- Job: the straight middle of a sealed gas trap. It holds layers of 1 mm sorbent grains and is most of the surface by which the trap hangs.
- Ends: a domed end piece of aluminium 6061-T6 closes each side. Their joint faces stand 260 mm apart; each is 60.3 mm outside and 55.5 mm inside, with a centring lip 57.2 mm across that reaches 0.8 mm into this part.
- The joints are permanent and gas-tight, without rubber or glue, and finish flush outside.
- Inside: felt discs 55 mm across must touch the wall all round. At least 540 cm³ is needed between the joint faces.
- Outside: wall clips for 50.8 to 63.5 mm.
- Load: 17 bar working, 26 bar proof, up to 100 °C, dry inert gas or hydrogen.
- 4,000 a year, for a throwaway product made by a turning and welding shop.

The end pieces settle the outside at 60.3 mm and the length at 260 mm, so what remains is the wall and the joint. Seamless 6061-T6 tube welds to ends of the same alloy and needs no machining beyond sawing, facing and boring.

A 3 mm wall leaves a 54.3 mm bore, which the 55 mm felts close against, and holds 603 cm³. Hoop stress at 17 bar is 1.7 × 57.3 ÷ (2 × 3) = 16 MPa.

Each end is bored to 55.5 mm for 4 mm, matching the neighbour's 2.4 mm wall, so that one weld pass can melt through both sides. A 2 mm taper leads back to the full wall. A recess 57.3 mm across and 0.8 mm deep takes the lip with 0.1 mm of play. At the seam the stress rises to 20.5 MPa, against about 96 MPa yield for welded 6061. The middle of the bore stays as bought.

CAD program (build123d, mm):

```python
"""Barrel."""

from math import cos, radians, sin, tan
from build123d import *

BARREL_D = 60.3
SHOULDER_AT, NECK_FACE = 147.5, 200  # from the middle
SHOULDER_R = 37
WALL = 3
DRILL_POINT = 118
ROOM_D, DOME_R = BARREL_D - 2 * WALL, SHOULDER_R - WALL
FUNNEL_D = ROOM_D - 2 * DOME_R * (1 - cos(radians(DRILL_POINT / 2)))  # the inner dome runs out in a drilled cone
FUNNEL_AT = SHOULDER_AT + DOME_R * sin(radians(DRILL_POINT / 2))
POINT_SLOPE = tan(radians(DRILL_POINT / 2))
FUNNEL_TIP = FUNNEL_AT + FUNNEL_D / 2 / POINT_SLOPE
SEAM_AT = 130  # from the middle to each joint face; the end pieces' threaded necks keep their temper, far from the heat
LAND_T, LAND_L, LAND_RUN_OUT = 2.4, 4, 2  # both sides are bored to one wall that a single pass melts through
LIP_D = 57.3
LIP_L = 0.8
LAND_D = BARREL_D - 2 * LAND_T
NECK_BORE_D = 11.5
ON_BASE = (Align.CENTER, Align.CENTER, Align.MIN)


def room(start, end):
    """The inside of the body between two places on its axis."""
    with BuildPart() as solid:
        with BuildSketch(Plane.XZ):
            with BuildLine():
                bore = Polyline((0, 0), (ROOM_D / 2, 0), (ROOM_D / 2, SEAM_AT - LAND_L - LAND_RUN_OUT),
                                (LAND_D / 2, SEAM_AT - LAND_L), (LAND_D / 2, SEAM_AT + LAND_L),
                                (ROOM_D / 2, SEAM_AT + LAND_L + LAND_RUN_OUT), (ROOM_D / 2, SHOULDER_AT))
                dome = JernArc(bore @ 1, (0, 1), DOME_R, DRILL_POINT / 2)
                Polyline(dome @ 1, (0, FUNNEL_TIP), (0, 0))
            make_face()
        revolve(axis=Axis.Z)
        Cylinder(NECK_BORE_D / 2, NECK_FACE, align=ON_BASE)
        mirror(about=Plane.XY)
        with Locations((0, 0, start)):
            Cylinder(BARREL_D / 2, end - start, align=ON_BASE, mode=Mode.INTERSECT)
    return solid.part


with BuildPart() as barrel:
    Cylinder(BARREL_D / 2, 2 * SEAM_AT)
    add(room(-SEAM_AT, SEAM_AT), mode=Mode.SUBTRACT)
    with Locations((0, 0, -SEAM_AT), (0, 0, SEAM_AT - LIP_L)):
        Cylinder(LIP_D / 2, LIP_L, align=ON_BASE, mode=Mode.SUBTRACT)

result = barrel.part
```
